This part carries the lower end of an aircraft's rudder, inside a hollow fin. One per aircraft, 24 a year.

Take the hinge axis as datum, with zero at the rudder's lower end. The fin's skin is cut off 1 mm below that. Inside, the fin is about 22 mm wide at a flat post whose rear face is 12 mm ahead of the axis, 20 mm at the axis, and 8.5 mm at 52 mm behind it. The part is glued between the two skins.

The rudder turns 25° each way on a steel pin, 2 mm in diameter and 16 mm long, of which the upper 9 mm run in the rudder. The pin is to be fixed in your part. Side load at the pin is about 12 N, and the rudder's weight in a hard pull-out presses down with 7 N. Rain gets in.

Loads are small, but the sides must match a tapering, curved fin. I print the rib in PA12, a nylon that takes up little water, and take its sides from the fin's inner surface less a glue line.

At the pin the rib is 6 mm thick, level with the cut edge of the skin. Behind the pin it only closes the fin, so from 5 mm behind the axis it drops to 3 mm. It ends 52 mm behind the axis; the last 28 mm of the fin stay open, and let the rain run down.

The rudder must not rub on the skin's edge. A boss of 5 mm diameter rises 0.8 mm round the pin and leaves 0.2 mm of play at this end. The rudder's 7 N then rests on a small ring close to the axis, where friction has little leverage. The hole is 2.1 mm, which leaves room for glue round the 2 mm pin, with a 0.3 mm lead-in at the bottom. So small a hole prints tight, and is cleared with a 2.1 mm drill before the pin is glued.

CAD program (CadQuery, mm):

```python
"""Heel rib. It lies on its side: x runs up the hinge axis from the rudder's lower end, y forward, z to the left.
BODY and RUDDER_LINE are in the aircraft's own frame, with y forward and z up."""

import math
import cadquery as cq

BOND = 0.195
PLY = 3
BODY = [  # y, keel, crest, height of the widest line, half width, half width of the fin, fullness
    (-1128, 28, 658, 66, 2.2, 2, 2.2),
    (-1118, 19, 641, 61, 3.6, 3.1, 2.2),
    (-1100, 14, 611, 57, 6, 5.1, 2.2),
    (-1050, 17, 528, 55, 12.5, 10.3, 2.1),
    (-1000, 19, 444, 55, 17.5, 14.3, 2),
    (-950, 20, 360, 56, 21.5, 16.5, 2),
    (-900, 21, 276, 57, 24.5, 17.5, 2),
    (-850, 22, 193, 58, 27, 18.5, 2),
    (-815, 22, 154, 59, 28.5, 20.5, 2),
    (-780, 23, 134, 60, 30, 24, 2),
    (-730, 23, 118, 61, 31.5, 29, 2),
    (-650, 25, 106, 63, 33.5, 33.5, 2),
    (-550, 25, 108, 66, 37, 37, 2.05),
    (-450, 24, 116, 70, 42, 42, 2.1),
    (-360, 23, 127, 75, 47, 47, 2.15),
    (-270, 20, 142, 80, 53, 53, 2.2),
    (-170, 16, 153, 82, 58, 58, 2.25),
    (-40, 8, 157, 79, 61, 61, 2.3),
    (60, 2, 154, 73, 61, 61, 2.3),
    (140, 0, 145, 67, 58, 58, 2.3),
    (200, 3, 133, 62, 52, 52, 2.3),
    (250, 10, 117, 58, 44, 44, 2.25),
    (300, 19, 94, 54, 33, 33, 2.1),
    (332, 26, 75, 51, 24.5, 24.5, 2),
]
FIN_BLEND = 42
BODY_WALL = 1.12
RUDDER_LINE = ((-1048, 106), (-1060, 339))
RUDDER_GAP = 1
FIN_POST_AT = 13.5
RIB = 6
RIB_BOSS = (5, 0.8)


def steps(a, b, count):
    return [a + (b - a) * k / count for k in range(count + 1)]


def along(rows, s):
    """The row at station s, on curves that pass through the given rows and never overshoot them."""
    k = max(min(sum(r[0] <= s for r in rows), len(rows) - 1), 1) - 1
    step = rows[k + 1][0] - rows[k][0]
    t, out = (s - rows[k][0]) / step, []
    for c in range(1, len(rows[0])):
        rate = [(rows[i + 1][c] - rows[i][c]) / (rows[i + 1][0] - rows[i][0]) for i in (max(k - 1, 0), k, min(k + 1, len(rows) - 2))]
        p, q = (2 * a * b / (a + b) * step if a * b > 0 else 0 for a, b in zip(rate, rate[1:]))
        out.append((1 + 2 * t) * (1 - t) ** 2 * rows[k][c] + t * (1 - t) ** 2 * p + t * t * (3 - 2 * t) * rows[k + 1][c] + t * t * (t - 1) * q)
    return out


def body_form(y, t):
    keel, crest, mid, wide, fin, n = along(BODY, y)
    v = -math.cos(math.pi * t)
    share = (mid - keel) / (crest - keel)
    z = keel + (crest - keel) * (1 + v) / 2 * (2 * share) ** ((1 - v) / 2)
    v = (z - mid) / (crest - mid if z > mid else mid - keel)
    return z, max(1 - abs(v) ** n, 0) ** (1 / n) * (fin + (wide - fin) * math.exp(-((max(z - mid, 0) / FIN_BLEND) ** 2)))


def sunk(form, s, t, depth):
    """The point that lies depth under the form's surface, in the plane of station s."""
    (u, h), (u0, h0), (u1, h1) = form(s, t), form(s, max(t - 0.001, 0)), form(s, min(t + 0.001, 1))
    size = math.copysign(math.hypot(u1 - u0, h1 - h0), form(s, 1)[0] - form(s, 0)[0])
    nu, nh = (h1 - h0) / size, (u0 - u1) / size
    (ua, ha), (ub, hb) = form(s - 0.5, t), form(s + 0.5, t)
    depth *= min(math.hypot(1, (ub - ua) * nu + (hb - ha) * nh), 2.2)
    return u + depth * nu, h + depth * nh


def turning(test, a, b):
    """Where test turns true, between a (false) and b (true)."""
    for _ in range(24):
        a, b = (a, (a + b) / 2) if test((a + b) / 2) else ((a + b) / 2, b)
    return b


def span_of(form, s, depth):
    """The part of a section that still stands over the parting plane at that depth."""
    above = lambda t: sunk(form, s, t, depth)[1] > -1e-6
    ts = [k / 50 for k in range(51) if above(k / 50)]
    return ts[0] and turning(above, ts[0] - 0.02, ts[0]), 1 if ts[-1] == 1 else turning(above, ts[-1] + 0.02, ts[-1])


def curve(form, s, depth, count=28):
    a, b = span_of(form, s, depth)
    return [(u, h if h > 0.001 else 0) for u, h in (sunk(form, s, t, depth) for t in steps(a, b, count))]


BODY_IN = BODY_WALL + BOND


def body_section(depth, y):
    """The fuselage's outline at y, less that depth all round: one spline up the right side, one down the left."""
    points = curve(body_form, y, depth)
    halves = [[cq.Vector(side * x, y, z) for z, x in points][::side] for side in (1, -1)]
    return cq.Wire.assembleEdges([cq.Edge.makeSpline(half, parameters=list(range(len(half)))) for half in halves])


def fin_solid(depth):
    return cq.Solid.makeLoft([body_section(depth, y) for y in steps(BODY[0][0], -930, 10)])


RUDDER = cq.Location(
    cq.Plane(
        origin=(0, *RUDDER_LINE[0]),
        xDir=cq.Vector(0, *RUDDER_LINE[1]) - cq.Vector(0, *RUDDER_LINE[0]),
        normal=(-1, 0, 0),
    )
)
x0 = -RUDDER_GAP - RIB
boss = -RUDDER_GAP

part = (
    cq.Workplane("XY", origin=(x0, -52, -20))
    .box(RIB, FIN_POST_AT - PLY / 2 + 52, 40, centered=False)
    .intersect(cq.Workplane(obj=fin_solid(BODY_IN).moved(RUDDER.inverse)))
)

hollow = cq.Workplane("XY", origin=(x0 - RIB / 2, -52, -20)).box(RIB, 47, 40, centered=False)
peg = cq.Workplane("YZ", origin=(boss, 0, 0)).circle(RIB_BOSS[0] / 2).extrude(RIB_BOSS[1])
bore = cq.Workplane("YZ", origin=(x0, 0, 0)).circle(2.1 / 2).extrude(RIB + RIB_BOSS[1])

part = part.cut(hollow).union(peg).cut(bore)

result = part.faces("<X").edges("%CIRCLE").chamfer(0.3)
```
